At each end of a bellows pump, a crosspiece ties the central shaft to two 12 mm rods 75 mm above and below it, and takes 3.44 kN from the shaft, half of it to each rod. The rod ends, tapped M6, lie flush with the shaft's shoulder, beyond which a 10 mm tail stands 25 mm long, its last 15 mm threaded for an M10 lock nut 11.4 mm high; an inductive switch of 8 mm diameter and 6 mm range looks at the crosspiece 55 mm above the shaft, and the 7 mm heads of its bracket's screws, 16.5 mm to either side, must stay reachable with a key. It moves in a closed hood that leaves 86 mm above and below the shaft and 20 mm to either side, where traces of acid fumes may enter; 600 pumps a year need 1,200.

It is a beam loaded in the middle, laser cut from 12 mm S355 plate, with its holes drilled in a jig.

- **Strength:** bending peaks at the shaft's hole, where 38 mm of width less the 10.5 mm hole remains. That gives 1,721 x 75 / (27.5 x 12² / 6) = 196 MPa against 355 MPa yield. Stainless 304 yields at about 205 MPa and would have almost no margin.
- **Thickness:** 12 mm covers the unthreaded 10 mm of the shaft's tail, so the nut clamps, and leaves enough thread to fill the nut.
- **Outline:** it tapers to 16 mm at the rods, as the bending falls off. At the switch it is 22 mm wide, a full target for the sensor, and leaves the bracket's screws in the open.
- **Material and switch:** plain steel gives an inductive switch its full range. Nickel plating, 15 µm thick, guards it against fumes.
- **Rod holes:** 6.6 mm, which gives the M6 bolts some play to line up.

The model, in OpenSCAD:

```openscad
// Link plate.

$fn = 96;

LINK_OFFSET = 75;
TAIL_D = 10;
LINK_T = 12;
LINK_W = 38;
LINK_END_W = 16;
// Clearance hole diameters by screw size
CLEARANCE = [[4, 4.5], [6, 6.6], [8, 9], [10, 10.5]];
LINK_PLACES = [[0, LINK_OFFSET], [0, -LINK_OFFSET]];
eps = 0.01;

function clearance(d) = [for (c = CLEARANCE) if (c[0] == d) c[1]][0];

// Round holes from z0 to z1, open at both ends.
module holes(d, z0, z1, at = [[0, 0]]) {
    for (p = at)
        translate([p[0], p[1], z0 - eps])
            cylinder(d = d, h = z1 - z0 + 2 * eps);
}

module outline() {
    polygon([
        [LINK_END_W / 2, -LINK_OFFSET],
        [LINK_W / 2, 0],
        [LINK_END_W / 2, LINK_OFFSET],
        [-LINK_END_W / 2, LINK_OFFSET],
        [-LINK_W / 2, 0],
        [-LINK_END_W / 2, -LINK_OFFSET]
    ]);
    // The ends are half circles across the full end width.
    for (s = [1, -1])
        intersection() {
            translate([0, s * LINK_OFFSET])
                circle(d = LINK_END_W);
            translate([0, s * (LINK_OFFSET + LINK_END_W / 2 - eps)])
                square([LINK_END_W + 2, LINK_END_W], center = true);
        }
}

difference() {
    linear_extrude(LINK_T)
        outline();
    holes(clearance(TAIL_D), 0, LINK_T);
    holes(clearance(6), 0, LINK_T, LINK_PLACES);
}
```
